- One of two upright plates that hold the guide blocks of a vertical ram. Datum: ram axis and housing mid-height; u is to the rear, v is up.
- Guide blocks: three, 34 wide and 61.4 long, at v -104, 0 and 104, mounting faces 53 mm from the ram axis, M4 on 26 x 26, threads 5 deep. They must line up within 0.02 mm.
- Front and rear walls: grooves centred 57.5 mm from the axis, floors at u -65.5 and 53; M5 screws at v -124, -64, 0, 64 and 124 in each.
- Base at v -148.5: M5 screws from below at u -45 and 35.
- A rubber stop, 15 mm across its tip, lands at u 0, v 148.5 with 3 kN.
- Each outer block pushes or pulls with up to 1.2 kN.
- The plate is needed on both sides of the ram: 600 a year.

Making one plate fit both sides halves the set-ups, so everything is symmetrical about mid-height: turned upside down, it becomes the opposite side. Top and bottom edges therefore both carry the base's screw holes.

It is milled from 6061-T6, 118.5 x 297 x 12. The blocks sit in one lane 1.5 mm deep, cut in one clamping so that all three line up. They bear on one flank; the lane is 1 mm wider than they are.

The lane is 278 long, which leaves 9.5 mm of full thickness at each end. The stop thus lands on the whole 12 mm edge, between the screw holes.

M4 heads are sunk 4.5 mm, so an M4 x 10 enters the block by 4 of its 5 mm. The M5 threads in the edges are 15 deep, except the rear one at mid-height, which opens into the window after 14. A 21 x 48 window goes through beside the middle block.

The part in CadQuery (millimetres):

```python
"""Side plate. The same either way up, so that one piece serves both sides.

x is u and y is v; z = 0 is the inner face, 51.5 from the ram axis, and z points away from the ram."""

import cadquery as cq


def grid(xs, ys):
    return [(x, y) for y in ys for x in xs]


def both(value, about=0):
    return (about - value, about + value)


def row(count, pitch, about=0):
    return [about + pitch * (k - (count - 1) / 2) for k in range(count)]


M4 = dict(clear=4.5, seat=8)
M5 = dict(d=5, pitch=0.8, core=4.2)
RUN_OUT = 2.5  # pitches of core hole under a blind thread
EDGE = 0.5  # chamfer round the outlines of the milled plates
Z_GUIDE = dict(top=28, block_w=34, along=26, across=26)
HOUSING_H = 297
WALL = 12
FRONT_Y, RAM_Y, REAR_Y = 111.5, 187, 238
SIDE_X = 57.5  # middle of a side plate
WALL_ROWS = [-124, -64, 0, 64, 124]
SIDE_THREAD = 15
SIDE_FEET = (-45, 35)
GROOVE_DEEP = 2
Z_BLOCK_ROWS = row(3, 104)
Z_BLOCK_SCREWS = [p for z in Z_BLOCK_ROWS for p in grid(both(Z_GUIDE["across"] / 2), both(Z_GUIDE["along"] / 2, z))]
Z_BLOCK_SINK = 4.5
LANE_L, LANE_ROOM, LANE_R = 278, 1, 4  # the blocks' seat in a side plate leaves its top edge whole, for the bumper
SIDE_WINDOW, SIDE_WINDOW_X = (21, 48, 3.5), 28.5  # kept 1 clear of the counterbores
SIDE_FRONT, SIDE_REAR = FRONT_Y + WALL - GROOVE_DEEP - RAM_Y, REAR_Y + GROOVE_DEEP - RAM_Y
RAM_SEAT_X = 25


def tapped(body, plane, offset, points, thread, depth):
    """Blind tapped holes with their core holes below, sunk from a plane at an offset."""
    face = cq.Workplane(plane).workplane(offset=offset)
    return (
        body.copyWorkplane(face)
        .pushPoints(points)
        .hole(thread["d"], depth)
        .pushPoints(points)
        .hole(thread["core"], depth + RUN_OUT * thread["pitch"])
    )


def rounded(size, depth, x=0):
    """A window (length, width, radius) about x, as a solid on z = 0."""
    length, width, radius = size
    return cq.Workplane("XY").center(x, 0).rect(length, width).extrude(depth).edges("|Z").fillet(radius)


SIDE_INNER = SIDE_X - WALL / 2
LANE_DEEP = RAM_SEAT_X + Z_GUIDE["top"] - SIDE_INNER

side = (
    cq.Workplane("XY")
    .center((SIDE_FRONT + SIDE_REAR) / 2, 0)
    .rect(SIDE_REAR - SIDE_FRONT, HOUSING_H)
    .extrude(WALL)
    .edges("|Z")
    .chamfer(EDGE)
    .faces("|Z")
    .edges()
    .chamfer(EDGE)
)
side = side.cut(rounded(SIDE_WINDOW, WALL, SIDE_WINDOW_X))
side = side.cut(rounded((Z_GUIDE["block_w"] + LANE_ROOM, LANE_L, LANE_R), LANE_DEEP, -LANE_ROOM / 2))
side = (
    side.copyWorkplane(cq.Workplane("XY", origin=(0, 0, WALL)))
    .pushPoints(Z_BLOCK_SCREWS)
    .cboreHole(M4["clear"], M4["seat"], Z_BLOCK_SINK)
)
side = tapped(side, "ZY", -SIDE_FRONT, [(WALL / 2, y) for y in WALL_ROWS], M5, SIDE_THREAD)
side = tapped(side, "YZ", SIDE_REAR, [(y, WALL / 2) for y in WALL_ROWS], M5, SIDE_THREAD)
side = tapped(side, "XZ", HOUSING_H / 2, [(x, WALL / 2) for x in SIDE_FEET], M5, SIDE_THREAD)
side = tapped(side, "ZX", HOUSING_H / 2, [(WALL / 2, x) for x in SIDE_FEET], M5, SIDE_THREAD)

result = side
```
